We need the floor of a chiller cabinet, 150 a year. It fills the 660.2 x 444.2 mm opening between four frame rails with 3 mm walls, its top flush with theirs. Two 19 mm cross ribs run under it at x = ±180.

Datum: middle of the opening, x to the front, y to the left as one looks forward.

- Compressor, 23.4 kg, four M8: x = -101.25 and 89.25, y = 8.75 and 199.25.
- Pump motor, two M8: (32.85, -107), (109.05, -107).
- Receiver, one M8 from below: (148, 198).
- M5 for lighter parts: (233, -89), (281, -89), (-120, 46.5), (-120, 110.5), (-252, -81), (118, 70).

A 25.4 mm square shelf leg stands at (-74, -52) and presses with up to 150 N. Meltwater may reach the floor. Nobody can hold a nut underneath once the cabinet stands.

The floor closes the frame and carries a compressor, so it is welded in and becomes part of it. I take S235 plate, 3 mm thick like the rails' walls, so the weld heats both alike.

The shelf leg is the hardest point load. Treat a 100 mm strip between the ribs as a free beam: 150 x 106 x 254 / 360 = 11,200 N mm, over a section modulus of 150 mm³, gives 75 MPa. The real plate is held on all sides and sees less.

The blank is a plain rectangle with 13 holes, cut by laser in one setting, so the hole pattern needs no jig. Seven holes are 9 mm and pass M8. Six of them get nuts welded underneath, and the seventh passes the receiver's bolt from below. Six holes of 7 mm take flush M5 rivet nuts, so every screw from above goes in without a second hand. Powder coating after welding covers plate and seams against meltwater. The plate weighs 6.9 kg.

The part in OpenSCAD (millimetres):

```openscad
// Floor.

$fn = 96;

RIVET_HOLE = 7;
BOLT_HOLE = 9;
TUBE = 25.4;
FRAME_L = 711;
FRAME_W = 495;
PLATE_T = 3;
END_X = FRAME_L / 2;
SIDE_Y = FRAME_W / 2;
IN_X = END_X - TUBE;
IN_Y = SIDE_Y - TUBE;
MOUNT = 190.5;
HIGH = [-6, 104];
MOUNTS = [for (sx = [-1, 1], sy = [-1, 1]) HIGH + [sx, sy] * MOUNT / 2];
// NEMA 56C: the shaft's shoulder, BA, 2F and 2E
SHOULDER_U = 5;
FOOT_SETBACK = 69.85;
FOOT_PITCH = [76.2, 124];
PUMP = [-32, -169];
MOTOR_FEET = [for (k = [0, 1])
    PUMP + [FOOT_SETBACK - SHOULDER_U + k * FOOT_PITCH.x, FOOT_PITCH.y / 2]];
COLD_X = [-261, -128];
COLD_Y = [0, 157];
COLD_MID = (COLD_Y[0] + COLD_Y[1]) / 2;
STAND_SCREWS = [for (s = [-1, 1]) [COLD_X[1] + 8, COLD_MID + s * 32]];
FIN_Y = [-75, 215];
CONDENSER_FOOT_Y = FIN_Y[0] - 14;
CONDENSER_SCREW_X = [233, 281];
CONDENSER_SCREWS = [for (x = CONDENSER_SCREW_X) [x, CONDENSER_FOOT_Y]];
RECEIVER = [148, 198];  // where its foot stands
LIQUID_VALVE = [-203, -77];
DRIER_CLIP_REACH = 30;
HIGH_DRIER = [RECEIVER.x, 70];
DRIER_BOLT = HIGH_DRIER - [DRIER_CLIP_REACH, 0];
VALVE_FOOT = LIQUID_VALVE - [49, 4];

eps = 0.01;

module drill(points, d, depth) {
    for (p = points)
        translate([p.x, p.y, -depth - eps])
            cylinder(d = d, h = depth + 2 * eps);
}

module floor_plate() {
    difference() {
        translate([-IN_X, -IN_Y, -PLATE_T])
            cube([2 * IN_X, 2 * IN_Y, PLATE_T]);
        drill(concat(MOUNTS, MOTOR_FEET, [RECEIVER]), BOLT_HOLE, PLATE_T);
        drill(concat(CONDENSER_SCREWS, STAND_SCREWS, [VALVE_FOOT, DRIER_BOLT]), RIVET_HOLE, PLATE_T);
    }
}

floor_plate();
```
